A spring balancer's housing is open at the rear, and this part closes it. Datum: the housing's rear rim, z = 0, on its axis, with z pointing inward.
- Rim Ø294 outside, with a Ø264 H7 recess 7 mm deep and eight M6 threads on Ø278, the first at 22.5°.
- It carries a Ø25 guide rod inside, whose end face lies at z = −3. An M12×35 screw from outside holds the rod and needs 20 mm of thread in it.
- Retaining rings of 234 mm bore keep the spring-loaded piston in, and in service the cover bears no spring force.
- To dismantle the balancer, a fitter must push the piston forward from outside with two M16 screws, against about 20 kN. The holes are plugged otherwise.
- Outdoor-grade sealing is not needed, but keep dust out.
- 200 a year.

Jacking is the load case here: 20 kN pushes back through two M16 threads and the eight rim screws. That is 10 kN per jack and 2.5 kN per M6. I turn the cover from a sawn disc of C45, then drill and tap it.

The flange is Ø294 × 16 mm, flush with the rim. A spigot of Ø263.8 × 5 mm centres it in the recess and brings the thickness at the jacks to 21 mm, so each M16 has more than its own diameter in thread. The jacks sit 95 mm off the axis. Their outer edge is at 103 mm, inside the retaining rings' 117 mm.

A central bore of Ø25.1 takes the guide rod 8 mm deep and keeps it square. Behind it 13 mm of metal remains under the M12 screw's head, so 22 mm of the screw reaches into the rod.

The model, in FreeCAD:

```python
"""Balancer cover."""

import math
import FreeCAD as App
import Part
from FreeCAD import Vector

SLIP = 0.04                            # comes off a spigot or shaft that is pushed in by hand
CLEARANCE = {3: 3.4, 4: 4.5, 5: 5.5, 6: 6.6, 8: 9, 10: 11, 12: 13.5, 16: 17.5}


def polar(r, angle):
    return r * math.cos(math.radians(angle)), r * math.sin(math.radians(angle))


def circle_of(count, d, start=0):
    return [polar(d / 2, start + 360 * k / count) for k in range(count)]


def barrel(corners):
    """A profile of corners (radius, height) turned about z."""
    points = [Vector(r, 0, z) for r, z in corners]
    face = Part.Face(Part.makePolygon(points + points[:1]))
    return face.revolve(Vector(0, 0, 0), Vector(0, 0, 1), 360)


def holes(spots, d, z, depth):
    """Holes at spots (x, y), going up from z."""
    return [Part.makeCylinder(d / 2, depth, Vector(x, y, z)) for x, y in spots]


CAN_BORE = 260
edge = 1
flange = 294 / 2
spigot = (CAN_BORE + 4 - 4 * SLIP) / 2
bore = CLEARANCE[12] / 2
recess = 25.1 / 2

# Corners are chamfered, but for those of small holes.
CAN_COVER = [
    (bore, -16),
    (flange - edge, -16), (flange, -16 + edge),
    (flange, -edge), (flange - edge, 0),
    (spigot, 0),
    (spigot, 5 - edge), (spigot - edge, 5),
    (recess + edge, 5), (recess, 5 - edge),
    (recess, -3),
    (bore, -3),
]
CAN_SCREWS = holes(circle_of(8, 278, 22.5), CLEARANCE[6], -16, 16 + 0.5)
JACK_TAPS = holes([(0, -95), (0, 95)], 16, -16, 26)

cover = barrel(CAN_COVER).cut(CAN_SCREWS + JACK_TAPS)

result = cover
Part.show(result)
```
